- Joins the plus end of one AA cell to the minus end of its neighbour, in a battery toy.
- Datum: the middle of the plus end on the plastic wall behind it; x runs toward the other cell.
- Cells: centres 14.6 mm apart, 49.2 to 50.5 mm long. The plus nub is about 5 mm across and presses flat toward the wall.
- The minus end stands 1.85 to 3.15 mm from the wall, depending on the cell.
- Wall: two plastic pegs of 1.5 mm at x = ±4.3. Their ends are melted to heads, 2.4 mm across and 0.5 high.
- At least 1 N on the minus end with the shortest cell.
- Up to 1.7 A; cells are changed often.
- 300,000 a year.

One end only has to lie still while the other has to spring, so a single strip does both: 0.2 mm thick and 7 mm wide. Its flat part sits on the two pegs, and the plus nub fits between their heads. From x = 6.1 a leaf, 11.3 mm long, slopes up to the neighbour's minus end.

The shape shown is the loaded one, 2.2 mm high to the top of the leaf. Formed to 3.75 mm when free, the leaf is pressed down by 0.6 to 1.9 mm. That gives 1.1 N with the shortest cell and 3.4 N with the longest. The highest stress is 1.5 x 185,000 x 0.2 x 1.9 / 11.3² = 826 MPa, which is why it is hard-rolled 301 stainless; soft strip would stay bent.

A progressive die pierces, cuts and bends it. Nickel plating keeps the contact resistance low. The 1.6 mm holes drop over the pegs without force.

CAD program (CadQuery, mm):

```python
"""Bridge contact."""

import math
import cadquery as cq

STRIP_T, STRIP_HOLE, STRIP_RISE, STRIP_BEND_R = 0.2, 1.6, 2, 1.5    # contacts
BRIDGE = (-6.2, [(-4.3, 0), (4.3, 0)], 6.1, 17.4, 7)


def polar(r, angle, centre=(0, 0)):
    return centre[0] + r * math.cos(math.radians(angle)), centre[1] + r * math.sin(math.radians(angle))


start, pegs, bend, tip, width = BRIDGE
r = STRIP_BEND_R
leaf_angle = math.degrees(math.atan2(STRIP_RISE, tip - bend))

# Both faces of the strip bend about one centre
centre = (bend - (r + STRIP_T) * math.tan(math.radians(leaf_angle / 2)), r + STRIP_T)

strip = (
    cq.Workplane("XZ")
    .moveTo(start, 0)
    .lineTo(centre[0], 0)
    .threePointArc(polar(r + STRIP_T, leaf_angle / 2 - 90, centre), polar(r + STRIP_T, leaf_angle - 90, centre))
    .lineTo(tip, STRIP_RISE)
    .lineTo(*polar(STRIP_T, 90 + leaf_angle, (tip, STRIP_RISE)))
    .lineTo(*polar(r, leaf_angle - 90, centre))
    .threePointArc(polar(r, leaf_angle / 2 - 90, centre), (centre[0], STRIP_T))
    .lineTo(start, STRIP_T)
    .close()
    .extrude(width / 2, both=True)
)

holes = cq.Workplane("XY").pushPoints(pegs).circle(STRIP_HOLE / 2).extrude(STRIP_T)

result = strip.cut(holes)
```
